At the tip of each drone arm, one piece inside the tube must hold the landing leg and give the motor plate something to pull on. Datum: where the leg's axis meets the arm's; x outward, z up, mm.

The arm is a 32 mm square tube with a 29 mm bore, which can come as small as just over 28.2. Inside it, x from -40 to 26 is free. The leg is a 25 mm tube that enters through a 25.5 mm hole in the lower wall and ends at z = 10. The motor plate, 4 mm thick, lies on the arm; plate and upper wall have 4.5 mm holes at (±19, ±8). Both side walls have a 14 mm hole at x 16.5, z -7.

A landing pushes 250 N up the leg, and the motor lifts with 97 N. Students must be able to change the leg on site with hand tools. 200 a year.

The leg must come out with hand tools, so the block grips it like a clamp. I mill it from 6061, 50 mm long and 28.2 mm square, which enters even the tightest tube.

A 25.1 mm socket opens downward and ends at z = 10. The leg's end bears on that floor, so the 250 N of a landing doesn't depend on the clamp. The clamp only keeps the leg from dropping out or turning.

One M5 bolt crosses at x 16.5, just outboard of the leg, where the arm's side holes admit a socket and the nut. Two 1.5 mm slits, one upright and one level, free a pair of ears that the bolt draws together. Without the level slit they would stay joined to the stiff floor above the leg.

Four M4 threads, 12 mm deep, take the motor plate's screws from above. Chamfers of 0.5 mm ease the block into the tube and the leg into the socket.

The model, in CadQuery:

```python
"""End block. Clamp of the leg and nut of the motor plate; the origin is where the leg's axis meets the arm's."""

import math
import cadquery as cq

ARM = 32
ARM_WALL = 1.5
ARM_BORE = ARM - 2 * ARM_WALL
LEG_OUT = 15
LEG_TOP = 10
BLOCK, BLOCK_L, BLOCK_SOCKET, BLOCK_EDGE = 28.2, 50, 25.1, 0.5  # goes into the smallest bore that the tube is sold with
BLOCK_SLIT, SLIT_X, SLIT_Z = 1.5, 10, -0.5  # two slits free the block's ears
CLAMP_X = 16.5
CLAMP_Z = -7
BLOCK_SCREWS = [(LEG_OUT + x, y) for x in (-19, 19) for y in (-8, 8)]  # from the motor axis
BLOCK_THREAD, BLOCK_DRILL = 12, 14
CLEAR = {2: 2.4, 3: 3.4, 4: 4.5, 5: 5.5, 6: 6.6}  # ISO 273 medium
PITCH = {2: 0.4, 3: 0.5, 4: 0.7, 5: 0.8, 6: 1}
DRILL_POINT = 140


def point_of(d):
    return d / 2 / math.tan(math.radians(DRILL_POINT / 2))


def tapped(d, thread, drill):
    """A blind tapped hole with the drill's point, down from the origin."""
    core = d - PITCH[d]
    return (
        cq.Workplane("XZ")
        .polyline([
            (0, 0),
            (d / 2, 0),
            (d / 2, -thread),
            (core / 2, -thread),
            (core / 2, -drill),
            (0, -drill - point_of(core)),
        ])
        .close()
        .revolve(360, (0, 0, 0), (0, 1, 0))
    )


BLOCK_TOP = ARM_BORE / 2
BLOCK_BOTTOM = BLOCK_TOP - BLOCK

body = (
    cq.Workplane("XY", origin=(0, 0, BLOCK_BOTTOM))
    .box(BLOCK_L, BLOCK, BLOCK, centered=(True, True, False))
    .faces("|Z").edges().chamfer(BLOCK_EDGE)
)

socket = (
    cq.Workplane("XZ")
    .polyline([
        (0, BLOCK_BOTTOM),
        (BLOCK_SOCKET / 2 + BLOCK_EDGE, BLOCK_BOTTOM),
        (BLOCK_SOCKET / 2, BLOCK_BOTTOM + BLOCK_EDGE),
        (BLOCK_SOCKET / 2, LEG_TOP),
        (0, LEG_TOP),
    ])
    .close()
    .revolve(360, (0, 0, 0), (0, 1, 0))
)
clamp = cq.Workplane("XZ").center(CLAMP_X, CLAMP_Z).circle(CLEAR[5] / 2).extrude(ARM, both=True)
upright_slit = (
    cq.Workplane("XY", origin=(SLIT_X, 0, 0))
    .box(BLOCK_L, BLOCK_SLIT, ARM, centered=(False, True, True))
)
level_slit = (
    cq.Workplane("XY", origin=(0, 0, SLIT_Z))
    .box(BLOCK_L, ARM, BLOCK_SLIT, centered=(False, True, False))
)
body = body.cut(socket).cut(clamp).cut(upright_slit).cut(level_slit)

screw = tapped(4, BLOCK_THREAD, BLOCK_DRILL)
for x, y in BLOCK_SCREWS:
    body = body.cut(screw.translate((x - LEG_OUT, y, BLOCK_TOP)))

result = body
```
